The rear end of a gripper's air cylinder needs a removable closure that also stops the piston. Take heights from the gripper's rear face.

- Seat: 34.05 mm bore up to a shoulder at 7.5, where the 32 mm cylinder begins.
- Retention: an internal ring 1.2 mm thick in a groove from 2.0 to 3.35. The closure must be able to move forward far enough to clear that groove. The ring's lugs reach in to radius 12.4.
- Robot spigot: fills everything below 2.0.
- Piston: stops at 8.6 on a flat face 23 mm across. A screw head, 8.5 mm across, stands 5 mm behind that face.
- Air: enters from the side at height 9 through a 1.5 mm hole, and must reach the piston when it rests on the stop.

Pressure is up to 0.6 MPa, and the piston lands with 435 N. The hire firm's workshop removes the closure to change seals. Quantity: 2,000 a year.

Pressure on the seat's 911 mm² gives 546 N, all of it carried by the ring, so the closure can be a plain turned disc. I choose 6061-T6 bar, anodised.

The flange is 33.95 mm across and 4.15 mm thick. Pushed against the shoulder, it just clears the ring's groove. Its own groove, 31.6 mm at the floor and 2 mm wide, takes a 1.5 mm O-ring, squeezed by about 20% once the seat is anodised.

A 23 mm boss rises to 5.4 mm above the ring face and stops the piston. Around it an open annulus lets air in from the side hole.

The screw's head needs a well 10 mm across and 5.3 mm deep, which would leave a floor of only 0.1 mm. A 16 mm hub on the rear face adds 1.1 mm. It fits inside the ring's lugs and ends 0.1 mm short of the spigot's space. The 1.2 mm floor then sees about 0.75 × 0.6 × 5² / 1.2² = 8 MPa.

The workshop couldn't draw the closure out by its hub. With the ring off, its O-ring still holds it, and the smooth hub is only 1.1 mm high and lies 2.1 mm inside the rear face. So the closure has two M3 threads in its rear face, opposite each other on a 20 mm circle, between the hub and the ring's lugs, and two screws can pull it out straight. Threaded 2.5 mm deep and drilled to 4.0 mm at the point, they leave 1.4 mm of the 5.4 mm boss. The closure must not be blown out with air: at 0.6 MPa, 546 N would drive it.

CAD program (CadQuery, mm):

```python
"""Cap. Origin: on the face that bears on the retaining ring"""

from math import cos, radians, tan
import cadquery as cq

BREAK = 0.3
JAW_STROKE = 4
WEDGE_ANGLE = 40  # from the axis
KEY_PLAY = 0.08
STROKE = round((JAW_STROKE + KEY_PLAY / cos(radians(WEDGE_ANGLE))) / tan(radians(WEDGE_ANGLE)), 1)  # of the piston, with the keys' backlash
WALL_Z = 22.5  # front end of the bore
SEAT_D, SEAT_Z = 34.05, 7.5  # cap seat; its mouth is the centring recess, 34 H9 once anodised
RING_Z, RING_T = 2, 1.2  # JIS B 2804 internal ring 34
RING_GROOVE_W = 1.35
PISTON_H = 9
PISTON_Z = WALL_Z - PISTON_H
BOSS_D = 23
BOLT_HEAD_H = 5
CAP_Z = RING_Z + RING_T
CAP_D, CAP_H = SEAT_D - 0.1, SEAT_Z - RING_Z - RING_GROOVE_W  # pushed home, it leaves the ring's groove clear
CAP_STOP_H = PISTON_Z - STROKE - CAP_Z
CAP_WELL_D, CAP_WELL_DEPTH = 10, BOLT_HEAD_H + 0.3  # takes the bolt's head
CAP_HUB_D, CAP_HUB_H = 16, RING_T - 0.1  # floor of the well, inside the retaining ring and clear of the centring recess
CAP_GROOVE_Z = 1.2
CAP_GROOVE_D = 31.6
CAP_GROOVE_W = 2
PULL_CIRCLE = 20  # between the hub and the retaining ring's lugs
PULL_THREAD, PULL_THREAD_DEPTH = 3, 2.5  # for two screws that draw the cap out
PULL_PITCH, PULL_MOUTH = 0.5, 3.2
DRILL_POINT = 140
RUN_OUT = 2  # pitches drilled past a blind thread

# A countersunk blind thread up from z = 0, with its tap drill
core, drilled = PULL_THREAD - PULL_PITCH, PULL_THREAD_DEPTH + RUN_OUT * PULL_PITCH
pull_thread = (
    cq.Workplane("XZ")
    .polyline([
        (0, 0),
        (PULL_MOUTH / 2, 0),
        (PULL_THREAD / 2, (PULL_MOUTH - PULL_THREAD) / 2),
        (PULL_THREAD / 2, PULL_THREAD_DEPTH),
        (core / 2, PULL_THREAD_DEPTH),
        (core / 2, drilled),
        (0, drilled + core / 2 / tan(radians(DRILL_POINT / 2))),
    ])
    .close()
    .revolve(360, (0, 0, 0), (0, 1, 0))
)

groove = (
    cq.Workplane("XY", origin=(0, 0, CAP_GROOVE_Z))
    .circle(CAP_D)
    .circle(CAP_GROOVE_D / 2)
    .extrude(CAP_GROOVE_W)
)

cap = (
    cq.Workplane("XY")
    .circle(CAP_D / 2)
    .extrude(CAP_H)
    .edges("%CIRCLE")
    .chamfer(BREAK)
    .union(cq.Workplane("XY").circle(BOSS_D / 2).extrude(CAP_STOP_H))
    .union(cq.Workplane("XY").circle(CAP_HUB_D / 2).extrude(-CAP_HUB_H))
    .faces(">Z")
    .workplane(origin=(0, 0, CAP_STOP_H))
    .hole(CAP_WELL_D, CAP_WELL_DEPTH)
    .cut(groove)
    .cut(pull_thread.translate((PULL_CIRCLE / 2, 0, 0)))
    .cut(pull_thread.translate((-PULL_CIRCLE / 2, 0, 0)))
)

result = cap
```
